A robot shoulder's output bearing must be held in its housing, sealed and given an end stop, 90 times a year. Depths count from the housing's 56 mm nose face. The bearing's 41 mm outer ring lies 2.1 mm inside, in a bore that also has a step for a 41 x 1 O-ring. The nose has eight M2.5 threads and a 3 mm dowel on a 48.5 mm circle, the dowel 45° from mid-swing. A 32 mm collar turns through the middle, and a 32 x 38 x 4 lip seal has to sit round it. The swinging arm's back is 3.7 mm in front of the nose, with a curved groove 4.2 mm wide and 3 mm deep at 19.5 mm radius, its end centres 146.4° apart. The stop must end a 132° swing against 10 N m. The seal must be changeable from the front.

One turned ring does all three jobs. Its 2.3 mm spigot reaches the bearing 2.1 mm down, so the 3 mm flange stays 0.2 mm off the nose. The eight countersunk screws therefore always load the bearing, even one of slightly low width, and never just the housing. The O-ring is squeezed under the flange.

The seal sits in a 38 mm bore behind a 1 mm wall that shields its lips. It comes away with the ring.

The stop is a curved lug, 4 mm wide and 3 mm high, milled from the solid on the front face. It enters the groove by 2.5 mm. At 10 N m it takes 10/0.0195 = 510 N, which is about 16 MPa in shear over its 33 mm² root. The dowel carries this turning load to the housing; its hole is 3.02 mm, so that dowel and spigot slide in together. C45, blackened, is strong enough for the lug and the thin 1.5 mm spigot wall.

The part in FreeCAD (millimetres):

```python
"""Bearing retainer. Clamps the output bearing's outer ring, holds the lip seal in an H8 bore, and carries the arm's end stop. It comes off to the front with the seal, and the gear stays built.
The ring's front face lies on z = 0, 3.2 mm in front of the housing's nose face, and z runs into the housing."""

import math
import FreeCAD as App
import Part
from FreeCAD import Vector

CLEAR = {2: 2.4, 2.5: 2.9, 3: 3.4, 4: 4.5, 5: 5.5, 6: 6.6}  # ISO 273 medium
PILOT_PLAY = 0.04  # off the diameter of a spigot
SLIP = 0.02  # on a reamed hole that slides onto an m6 dowel, where a second dowel or a spigot goes in with it
EDGE = 0.3  # small chamfer
ROLLER_OD = 41
LIP_SEAL_OD = 38
NOSE_D = 56
DRIVE_TURN = 15
PIN_D = 3
RETAINER_T = 3
RETAINER_SPIGOT = 2.3
RETAINER_WALL = 1
RETAINER_CIRCLE = 48.5
RETAINER_SCREWS = 8
STOP_R = 19.5
STOP_W = 4
STOP_H = 3
STOP_HALF = 7.5
COLLAR_D = 32
COLLAR_PLAY = 0.2
SWING = (-33, 99)
STOP_TURN = -sum(SWING) / 2 - DRIVE_TURN  # the lug stands in the middle of the swing


def turned(point, degrees):
    c, s = math.cos(math.radians(degrees)), math.sin(math.radians(degrees))
    return Vector(point[0] * c - point[1] * s, point[0] * s + point[1] * c, 0)


def circle_of(diameter, count, first=0):
    return [turned((diameter / 2, 0), first + k * 360 / count) for k in range(count)]


RETAINER_HOLES = circle_of(RETAINER_CIRCLE, RETAINER_SCREWS, STOP_TURN + 180 / RETAINER_SCREWS)
RETAINER_PIN = turned((RETAINER_CIRCLE / 2, 0), STOP_TURN - 360 / RETAINER_SCREWS)


def half_section(*corners):
    """Half of a turned piece in the XZ plane, from corners (diameter, z) or (diameter, z, chamfer)."""
    points = [Vector(c[0] / 2, 0, c[1]) for c in corners]
    outline = []
    for k, (corner, p) in enumerate(zip(corners, points)):
        sides = (points[k - 1], points[(k + 1) % len(points)])
        outline += [p + (q - p).normalize() * corner[2] for q in sides] if len(corner) > 2 else [p]
    return Part.Face(Part.makePolygon(outline + outline[:1]))


def arc_slot(radius, middle, half, width):
    """Round-ended, about the origin; its ends' centres stand half (degrees) each side of middle."""
    inner, outer = radius - width / 2, radius + width / 2
    first, last = middle - half, middle + half
    arcs = [
        Part.Arc(turned((outer, 0), first), turned((outer, 0), middle), turned((outer, 0), last)),
        Part.Arc(turned((outer, 0), last), turned((radius, width / 2), last), turned((inner, 0), last)),
        Part.Arc(turned((inner, 0), last), turned((inner, 0), middle), turned((inner, 0), first)),
        Part.Arc(turned((inner, 0), first), turned((radius, -width / 2), first), turned((outer, 0), first)),
    ]
    return Part.Face(Part.Wire([arc.toShape() for arc in arcs]))


bore, end = COLLAR_D + COLLAR_PLAY, RETAINER_T + RETAINER_SPIGOT
section = half_section((bore, 0, EDGE), (NOSE_D - PILOT_PLAY, 0, EDGE), (NOSE_D - PILOT_PLAY, RETAINER_T), (ROLLER_OD - PILOT_PLAY, RETAINER_T),
                       (ROLLER_OD - PILOT_PLAY, end, EDGE), (LIP_SEAL_OD, end, EDGE), (LIP_SEAL_OD, RETAINER_WALL), (bore, RETAINER_WALL))
retainer = section.revolve(Vector(0, 0, 0), Vector(0, 0, 1), 360)
lug = arc_slot(STOP_R, STOP_TURN, STOP_HALF, STOP_W).extrude(Vector(0, 0, -STOP_H))
retainer = retainer.fuse(lug).removeSplitter()

head = 2.24 * 2.5 / 2  # ISO 10642
for p in RETAINER_HOLES:
    retainer = retainer.cut(Part.makeCylinder(CLEAR[2.5] / 2, end, p))
    retainer = retainer.cut(Part.makeCone(head, 0, head, p))
retainer = retainer.cut(Part.makeCylinder((PIN_D + SLIP) / 2, end, RETAINER_PIN))

result = retainer.removeSplitter()
Part.show(result)
```
